120 a year are needed of the disc that drives a robot's rubber track by its lugs. It lies on a 19 mm wheel core; sizes count outward from that face and from the wheel's axis. The lugs' pitch is a twelfth of the wheel's round, and the track wraps half of it, so six lugs lie on the wheel at a time. Each is 13 mm long, its tip at radius 68 and from 13.5 to 25.5 outward; the screws in them end at radius 79. Peak torque is 12.4 N m. A hub brings a 22.95 mm spigot standing 4 mm in, five 5 mm dowels at radius 19 standing 12 mm in, and five M4 screws at radius 20. Six more M4 screws clamp the rim at radius 62. Each ring is evenly spaced; the dowels stand midway between the hub screws, and one hub screw stands midway between two rim screws. The disc also holds a 28 x 8 mm bearing, its inner face at 4.7, loaded with up to 790 N. A 25 mm collar follows 1.5 mm beyond the bearing, behind a shim ring, and its M5 set screw, at 21.7, must stay in reach. Grit and water are normal.

The cogs rub on rubber in wet grit, so I use HDPE of the UHMW grade, routed from plate. A mould isn't worth it at 120 a year.

Twelve pointed cogs match the lugs. They reach radius 78, so they stand 10 mm between the lugs and still pass 1 mm inside the screw tips. With about 5 mm of play each way they enter freely. The lugs' tips meet the slanting flanks near radius 69; if six share the peak torque there, each takes 12.4 / 0.069 / 6 = 30 N. Gaps with 8 mm radii leave no sharp root.

The disc is 19 mm thick: the cogs overlap the lugs' tips by 5.5 mm, and the collar's screw begins at 19.2, so it can still be reached. The bearing seat is bored 27.8 mm, a press fit, and stays open to the face so that the collar can enter.

Five windows lighten the disc between 12 mm spokes. The hub screws lie on the spokes and the dowels between them. Screw heads sink into 5.5 mm counterbores, and the rim screws sit at the feet of every second cog, where the rim is widest.

The part in CadQuery (millimetres):

```python
"""Cog disc."""

from math import cos, hypot, radians, sin, tan
import cadquery as cq

DISC_T, CONE_T = 19, 12.7
COGS, COG_R, COG_ROOT_R, COG_ANGLE, COG_TIP_R, COG_FILLET = 12, 78, 63, 60, 1.5, 8
DRIVE_WINDOWS = dict(count=5, spoke=12, inner=24, outer=56, corner=14)
RIM_SCREWS = 6
COG_SCREW_R = 62
HUB_SCREWS, HUB_SCREW_R = 5, 20
PIN_R = 19
PIN_HOLE = 5.1
CBORE_D = 7.5
CBORE_DEPTH = 5.5
DISC_BORE = 23
BEARING_W = 8
SEAT_D = 27.8  # press fit in UHMW, 0.7% of strain; the collar keeps the bearing in
LEAD_IN = 0.5
CLEAR = {3: 3.4, 4: 4.5, 5: 5.5}
CONE_FACE = DISC_T / 2 + CONE_T
BEARING_Z = CONE_FACE - BEARING_W  # a bearing's inner face, from the middle of the wheel
SEAT_FLOOR = BEARING_Z - DISC_T / 2


def polar(r, angle):
    return r * cos(radians(angle)), r * sin(radians(angle))


def ring(r, count, start=0):
    return [polar(r, start + 360 * k / count) for k in range(count)]


def windows(thickness, count, spoke, inner, outer, corner):
    """The openings between the spokes; one spoke lies along +x."""
    openings = cq.Workplane("XY").circle(outer).circle(inner).extrude(thickness)
    arm = cq.Workplane("XY").center(outer / 2, 0).rect(outer + 2, spoke).extrude(thickness)
    for k in range(count):
        openings = openings.cut(arm.rotate((0, 0, 0), (0, 0, 1), 360 * k / count))
    return openings.edges("|Z").fillet(corner)


HUB_HOLES = ring(HUB_SCREW_R, HUB_SCREWS)
COG_HOLES = ring(COG_SCREW_R, RIM_SCREWS, 360 / COGS)  # in the root of every second cog
DRIVE_HOLES = COG_HOLES + HUB_HOLES
PIN_HOLES = ring(PIN_R, HUB_SCREWS, 180 / HUB_SCREWS)


def outer_disc(blank, thickness, pattern, holes, counterbore, pins=()):
    """Windows, bearing seat and counterbores in a disc that lies on the core at z = 0."""
    disc = (
        blank.faces(">Z").workplane(origin=(0, 0, thickness))
        .pushPoints([(0, 0)]).cboreHole(DISC_BORE, SEAT_D, thickness - SEAT_FLOOR)
        .pushPoints([(0, 0)]).cskHole(DISC_BORE, SEAT_D + 2 * LEAD_IN, 90)
        .pushPoints(holes).cboreHole(CLEAR[4], counterbore, CBORE_DEPTH)
    )
    if pins:
        disc = disc.pushPoints(pins).hole(PIN_HOLE)
    return disc.cut(windows(thickness, **pattern))


def cog_blank(thickness):
    """Pointed cogs with scalloped gaps, one on +x. They have the lugs' pitch and reach 10 mm between them, so the six on the wheel all bear."""
    half = radians(COG_ANGLE / 2)
    point = COG_R - COG_TIP_R + COG_TIP_R / sin(half)
    foot = COG_ROOT_R - COG_FILLET
    cog = (
        cq.Workplane("XY")
        .polyline([(foot, -(point - foot) * tan(half)), (point, 0), (foot, (point - foot) * tan(half))])
        .close()
        .extrude(thickness)
    )
    cogs = cq.Workplane("XY").circle(COG_ROOT_R).extrude(thickness)
    for k in range(COGS):
        cogs = cogs.union(cog.rotate((0, 0, 0), (0, 0, 1), 360 * k / COGS))
    cogs = cogs.edges("|Z").filter(lambda e: hypot(e.Center().x, e.Center().y) < COG_R).fillet(COG_FILLET)
    return cogs.edges("|Z").filter(lambda e: hypot(e.Center().x, e.Center().y) > COG_R).fillet(COG_TIP_R)


blank = cog_blank(DISC_T)

result = outer_disc(blank, DISC_T, DRIVE_WINDOWS, DRIVE_HOLES, CBORE_D, PIN_HOLES)
```
